Port block that closes the front of a vane drive's chamber. Datum: axis and the joint with the table housing, z = 0, positive rearward.

- Housing: 59 mm square, corners cut by 4 mm, with 0.75 mm reliefs on all sides but −y; 48 mm register, 4.3 mm deep; M4 threads at (±25, ±16); 4 mm dowel at (16, 25). A lug sweeps outside 14 mm radius up to z = −8.
- Chamber: 34 mm bore, end wall at z = −2, corner radius 2.5 mm.
- Rear cup: 49.9 mm outside; its 36 mm rib, with a 1 mm O-ring round it, lands at z = 8.2, its outer face at 10. Three M4 screws on a 43 mm circle at −90°, 30° and 150°.
- Stopper peg: 6.9 mm, at y = −11.5, to z = −4.6; 264 N.
- Shaft: 9 mm, with a 9 × 1.5 O-ring, a 1 mm back-up ring with a 0.7 mm nose that closes the gland, and a 19 × 6 bearing ending at z = −12.5; 760 N.
- Customer: two M5 ports on −y, M6 on a 48 mm square.

Proof 1.5 MPa. 1,500 yearly.

Nearly every surface here seals or locates, so I machine it from 6061-T6 square bar: outline milled, both ends turned, then drilled and anodised.

The bearing sits in a nose of 25 mm diameter, which leaves 3 mm of wall and passes 1.5 mm inside the sweeping lug. From the chamber outward come a 0.8 mm web, the O-ring's gland, the back-up ring's floor and the bearing seat. The gland opens outward at 30°, so the O-ring slides in without being cut.

The rib's seat stands so that the cup touches there first, with 0.05 mm left at the outer face. The joint in the bore therefore closes tight.

The ports are 13 mm apart, one on each side of the peg, and go on as 3.5 mm passages into the bore. They clear the M4 thread between them by about 2.4 mm. The peg hole is 7 mm wide and leaves 2.2 mm of floor, but only 0.7 mm where it overlaps the bearing seat. The housing screws sit in side notches with 6 mm of metal under their heads. The customer's M6 threads run through the full 11 mm.

The model, in FreeCAD:

```python
"""Body B."""

import math
import FreeCAD as App
import Part
from FreeCAD import Vector

EDGE, LEAD_IN, COUNTERSINK = 0.3, 0.5, 0.2  # broken edges, the mouths of seats, the mouths of threads
SPIGOT_PLAY = 0.08
BEARING_PRESS = 0.01
SCREW_M = 4
PITCH = {2: 0.4, 3: 0.5, 4: 0.7, 5: 0.8, 6: 1.0}  # ISO 261 coarse threads
CLEAR = {2: 2.2, 3: 3.4, 4: 4.3}  # ISO 273 clearance holes
DRILL_POINT = 140
SHAFT_BEARING_D = 19
SHAFT_BEARING_W = 6
DOWEL_CLEAR = 4.1
BLOCK = 59
BLOCK_CORNER = 4
MOUNT_M = 6
MOUNT_SQUARE = 48
RELIEF_DEPTH = 0.75
SPIGOT_D = 48
SPIGOT_H = 4
JOIN_X = 25
JOIN_Y = 16
JOIN_DOWEL = (16, 25)
PORT_BLOCK, PORT_BLOCK_H = BLOCK - 2 * RELIEF_DEPTH, 11  # flush with the table housing on the port side
PORT_M, PORT_PITCH, PORT_Z = 5, 13, 5.5  # air ports M5 x 0.8
PORT_DEPTH, PASSAGE_D = 6, 3.5
RING_D, RING_H, CUP_SEAT_Z = 54, 2, 10
NOSE_D, FLOOR_D, FLOOR_H, JOIN_SEAT_Z = 25, 36, 7, 6
CHAMBER_D = 34
CHAMBER_Z = -2
CHAMBER_CORNER = 2.5
RIB_H = 1.8
RIB_GLAND_D = 37.6
JOINT_GAP = 0.05
GLAND_D, GLAND_W, WEB_T, WEB_BORE = 11.5, 2, 0.8, 9.4  # a web parts each shaft O-ring's gland from the chamber
GLAND_ANGLE = 30
BACKUP_T = 1
BACKUP_NOSE = 0.7
SEAT_DEPTH = WEB_T + GLAND_W + BACKUP_NOSE  # from an end wall to the floor of its bearing seat
END_WALL = SEAT_DEPTH + BACKUP_T + SHAFT_BEARING_W
NOSE_H = END_WALL - CHAMBER_Z
CUP_D = 50
NOTCH_W = 8
BODY_PCD = 43
BODY_SCREW_ANGLES = (-90, 30, 150)
BODY_SCREW_DEPTH = 7.6
HUB_D = 12
PEG_HOLE_D = 7
PEG_HOLE_DEPTH = 2.8
PEG_R = (CHAMBER_D + HUB_D) / 4


def polar(diameter, angles):
    return [(diameter / 2 * math.cos(math.radians(a)), diameter / 2 * math.sin(math.radians(a))) for a in angles]


def corners(x, y):
    return [(x, y), (-x, y), (-x, -y), (x, -y)]


MOUNT_HOLES = corners(MOUNT_SQUARE / 2, MOUNT_SQUARE / 2)
JOIN_SCREWS = corners(JOIN_X, JOIN_Y)
BODY_SCREWS = polar(BODY_PCD, BODY_SCREW_ANGLES)
ROUND = "round"
GLAND_SLOPE = math.tan(math.radians(GLAND_ANGLE))
GLAND_MOUTH_R, RIB_LEAD = GLAND_D / 2 + BACKUP_NOSE * GLAND_SLOPE, 0.4
SEAT_R, CUP_SEAT = (SHAFT_BEARING_D - BEARING_PRESS) / 2, CUP_SEAT_Z - JOINT_GAP
BODY_B_SECTION = {
    "nose edge": (NOSE_D / 2, -NOSE_H, EDGE),
    "nose root": (NOSE_D / 2, -FLOOR_H),
    "floor edge": (FLOOR_D / 2, -FLOOR_H, EDGE),
    "floor root": (FLOOR_D / 2, -SPIGOT_H),
    "spigot edge": ((SPIGOT_D - SPIGOT_PLAY) / 2, -SPIGOT_H, LEAD_IN),
    "spigot root": ((SPIGOT_D - SPIGOT_PLAY) / 2, 0),
    "front corner": (PORT_BLOCK, 0),
    "rear corner": (PORT_BLOCK, PORT_BLOCK_H),
    "ring root": (RING_D / 2, PORT_BLOCK_H),
    "ring edge": (RING_D / 2, PORT_BLOCK_H + RING_H, EDGE),
    "register mouth": (CUP_D / 2, PORT_BLOCK_H + RING_H, EDGE),
    "register corner": (CUP_D / 2, CUP_SEAT),
    "rib gland mouth": (RIB_GLAND_D / 2 + RIB_LEAD * GLAND_SLOPE, CUP_SEAT),
    "rib gland": (RIB_GLAND_D / 2, CUP_SEAT - RIB_LEAD),
    "rib seat": (RIB_GLAND_D / 2, CUP_SEAT_Z - RIB_H),
    "chamber mouth": (CHAMBER_D / 2, CUP_SEAT_Z - RIB_H),
    "chamber corner": (CHAMBER_D / 2, CHAMBER_Z, CHAMBER_CORNER, ROUND),
    "web rear": (WEB_BORE / 2, CHAMBER_Z),
    "web front": (WEB_BORE / 2, CHAMBER_Z - WEB_T),
    "gland corner": (GLAND_D / 2, CHAMBER_Z - WEB_T),
    "gland end": (GLAND_D / 2, CHAMBER_Z - WEB_T - GLAND_W),
    "gland mouth": (GLAND_MOUTH_R, CHAMBER_Z - SEAT_DEPTH),
    "seat corner": (SEAT_R, CHAMBER_Z - SEAT_DEPTH),
    "seat mouth": (SEAT_R, -NOSE_H, EDGE),
}


def chamfered(section):
    """Each corner's name with its point, or with the two ends of its chamfer or round."""
    spots = list(section.values())
    points = {}
    for k, (name, (r, z, *size)) in enumerate(section.items()):
        corner = Vector(r, 0, z)
        points[name] = [corner]
        if size:
            ways = [(Vector(n[0], 0, n[1]) - corner).normalize() * size[0] for n in (spots[k - 1], spots[(k + 1) % len(spots)])]
            points[name] = [corner + way for way in ways]
    return points


def outline(section):
    """The section's closed wire; a round sits in a square corner."""
    ends = chamfered(section)
    start = list(ends.values())[-1][-1]
    edges = []
    for name, corner in ends.items():
        edges.append(Part.LineSegment(start, corner[0]).toShape())
        if ROUND in section[name]:
            r, z, radius, _ = section[name]
            tip = Vector(r, 0, z)
            centre = corner[0] + corner[1] - tip
            middle = centre + (tip - centre).normalize() * radius
            edges.append(Part.Arc(corner[0], middle, corner[1]).toShape())
        elif len(corner) == 2:
            edges.append(Part.LineSegment(corner[0], corner[1]).toShape())
        start = corner[-1]
    return Part.Wire(edges)


def drill_depth(size, depth):
    """How deep the tap drill goes under a thread of that depth."""
    return depth + 2 * PITCH[size]


def point_length(diameter):
    return diameter / 2 / math.tan(math.radians(DRILL_POINT / 2))


def revolved(wire):
    """A half section in the XZ plane, turned about z."""
    return Part.Face(wire).revolve(Vector(0, 0, 0), Vector(0, 0, 1), 360)


def tapped_hole(size, depth, through=False):
    """A countersunk thread that runs down from the origin; a blind one ends in the tap drill's point."""
    r, core, floor = size / 2, (size - PITCH[size]) / 2, drill_depth(size, depth)
    end = [(0, -depth)] if through else [(core, -depth), (core, -floor), (0, -floor - point_length(2 * core))]
    points = [(0, 0), (r + COUNTERSINK, 0), (r, -COUNTERSINK), (r, -depth), *end, (0, 0)]
    return revolved(Part.makePolygon([Vector(x, 0, z) for x, z in points]))


def plain_hole(diameter, depth):
    """A flat-bottomed hole that runs down from the origin."""
    return Part.makeCylinder(diameter / 2, depth, Vector(0, 0, 0), Vector(0, 0, -1))


def notch(x, y):
    """A screw head's seat, round about the screw and open to the nearest side of the block."""
    r = NOTCH_W / 2
    way = math.copysign(1, x)
    outer = x + way * 2 * NOTCH_W
    arc = Part.Arc(Vector(x, y + r, JOIN_SEAT_Z), Vector(x - way * r, y, JOIN_SEAT_Z), Vector(x, y - r, JOIN_SEAT_Z))
    sides = Part.makePolygon([
        Vector(x, y - r, JOIN_SEAT_Z),
        Vector(outer, y - r, JOIN_SEAT_Z),
        Vector(outer, y + r, JOIN_SEAT_Z),
        Vector(x, y + r, JOIN_SEAT_Z),
    ])
    return Part.Face(Part.Wire([arc.toShape()] + sides.Edges)).extrude(Vector(0, 0, PORT_BLOCK_H))


def port_block_outline():
    """The table housing's octagon, set back to the floor of its reliefs on the three plain sides."""
    half, flat = PORT_BLOCK / 2, BLOCK - BLOCK_CORNER - PORT_BLOCK / 2
    right = [(BLOCK / 2 - BLOCK_CORNER, -BLOCK / 2), (half, -flat), (half, flat), (flat, half)]
    return right + [(-x, y) for x, y in right[::-1]]


octagon = [Vector(x, y, -NOSE_H) for x, y in port_block_outline()]
block = Part.Face(Part.makePolygon(octagon + octagon[:1])).extrude(Vector(0, 0, NOSE_H + PORT_BLOCK_H + RING_H))
body = block.common(revolved(outline(BODY_B_SECTION)))

holes = [tapped_hole(SCREW_M, BODY_SCREW_DEPTH).translated(Vector(x, y, CUP_SEAT)) for x, y in BODY_SCREWS]
holes.append(plain_hole(PEG_HOLE_D, CHAMBER_CORNER + PEG_HOLE_DEPTH).translated(Vector(0, -PEG_R, CHAMBER_Z + CHAMBER_CORNER)))
for x, y in MOUNT_HOLES:
    holes.append(tapped_hole(MOUNT_M, PORT_BLOCK_H, through=True).translated(Vector(x, y, PORT_BLOCK_H)))
for x, y in JOIN_SCREWS:
    holes.append(plain_hole(CLEAR[SCREW_M], PORT_BLOCK_H).translated(Vector(x, y, PORT_BLOCK_H)))
holes.append(plain_hole(DOWEL_CLEAR, PORT_BLOCK_H).translated(Vector(*JOIN_DOWEL, PORT_BLOCK_H)))
holes += [notch(x, y) for x, y in JOIN_SCREWS]
for x in (-PORT_PITCH / 2, PORT_PITCH / 2):
    port = App.Placement(Vector(x, -BLOCK / 2, PORT_Z), App.Rotation(Vector(1, 0, 0), 90))
    for hole in (tapped_hole(PORT_M, PORT_DEPTH), plain_hole(PASSAGE_D, BLOCK / 2 - PEG_R)):
        holes.append(hole.transformed(port.toMatrix()))

for hole in holes:
    body = body.cut(hole)

result = body.removeSplitter()
Part.show(result)
```
